- A small control surface at the rear of a drone's tail panel, swinging ±25°. The same piece must serve left and right.
- Datum: the hinge line, at mid-thickness; s along the span.
- The fixed panel ends 1 ahead of the hinge line with a flat face, 8 thick, and its sides converge by 0.085 per mm each. The tail's trailing edge is 39 behind the hinge line.
- Neighbours along the span: the tail's root ends at s = 24, the next surface starts at s = 125.
- Hinge: a fabric strip 0.5 thick, reaching 6.5 behind the line, from s = 30 to 118, glued in.
- A 2 mm thick horn at s = 112, with a tongue from 9 to 17 behind the line that ends 2 past mid-thickness, is glued in and backed by a plate on the far face.
- The servo's 0.5 N m at stall gives at least 0.43 N m at the hinge; air load about 0.05 N m.
- Sun and rain. 120 a year.

Low mass behind the hinge matters more here than strength, and the shape is a plain wedge. I print it in ASA, standing on its root with a light filling, then paint it.

It runs from s = 25 to 123, which leaves 2 mm to the next surface. The sides carry on the panel's taper, from 7.7 mm at the front to 1.2 mm at the trailing edge.

The front face is square and 1 mm behind the hinge line. At 25° its corner moves to 0.7 mm ahead of the line, so 0.3 mm is left to the panel. No bevel is needed, and the section stays symmetric, so one piece fits both sides when turned over.

A slit 0.7 mm wide and 6 mm deep takes the strip, but the strip reaches only 5.5 mm in, which leaves room for glue. The horn's slot is 2.2 mm wide and goes right through, so the tongue can be glued to the backing plate too. The tongue stops 0.5 to 1.15 mm short of the far face, so the rest of the slot must be filled with thickened epoxy before the plate goes on.

The model, in OpenSCAD:

```openscad
// Inner ruddervator: x forward, y along the span (the brief's s), z square to the panel. The hinge line lies at x = -1123, z = 0.

$fn = 96;

GLUE = 0.1;
TAIL_ROWS = [[24, -1010, -1123, 13.5], [124, -1019, -1123, 13]];  // span, leading edge, hinge, thickness
TAIL_TE = -1162;
TAIL_WEDGE = 0.085;
TAIL_GAP = 1;
TAIL_HORN = 112;
SLIT = 0.7;
SLIT_DEPTH = 6;
HORN_T = 2;
HORN_TONGUE = [-17, -9];

a = TAIL_ROWS[0];
b = TAIL_ROWS[1];
x0 = HORN_TONGUE[0];
x1 = HORN_TONGUE[1];

function flank(x) = 0.6 + TAIL_WEDGE * (x - TAIL_TE);

// Where the tail hinge strip begins and ends, from its horn.
function strip_span(more = 0) = [a[0] + 6 - more - TAIL_HORN, b[0] - 6 + more - TAIL_HORN];

module block(x0, x1, y0, y1, z0, z1) {
    translate([x0, y0, z0])
        cube([x1 - x0, y1 - y0, z1 - z0]);
}

// The ruddervator's hinge in its left panel: origin at the horn, x forward, y along the hinge, z to the inner face.
module tail_hinge() {
    translate([a[2], TAIL_HORN, 0])
        children();
}

module wedge() {
    translate([0, b[0] - TAIL_GAP, 0])
        rotate([90, 0, 0])
            linear_extrude(height = b[0] - a[0] - 2 * TAIL_GAP)
                polygon([
                    [TAIL_TE, -flank(TAIL_TE)],
                    [-1110, -flank(-1110)],
                    [-1110, flank(-1110)],
                    [TAIL_TE, flank(TAIL_TE)]
                ]);
}

difference() {
    wedge();
    tail_hinge() {
        // hinge gap
        block(-TAIL_GAP, 60, -200, 200, -10, 10);
        // slit for the hinge strip
        block(-TAIL_GAP - SLIT_DEPTH, 5, strip_span(0.5)[0], strip_span(0.5)[1], -SLIT / 2, SLIT / 2);
        // slot for the horn's tongue
        block(x0 - GLUE, x1 + GLUE, -HORN_T / 2 - GLUE, HORN_T / 2 + GLUE, -10, 10);
    }
}
```
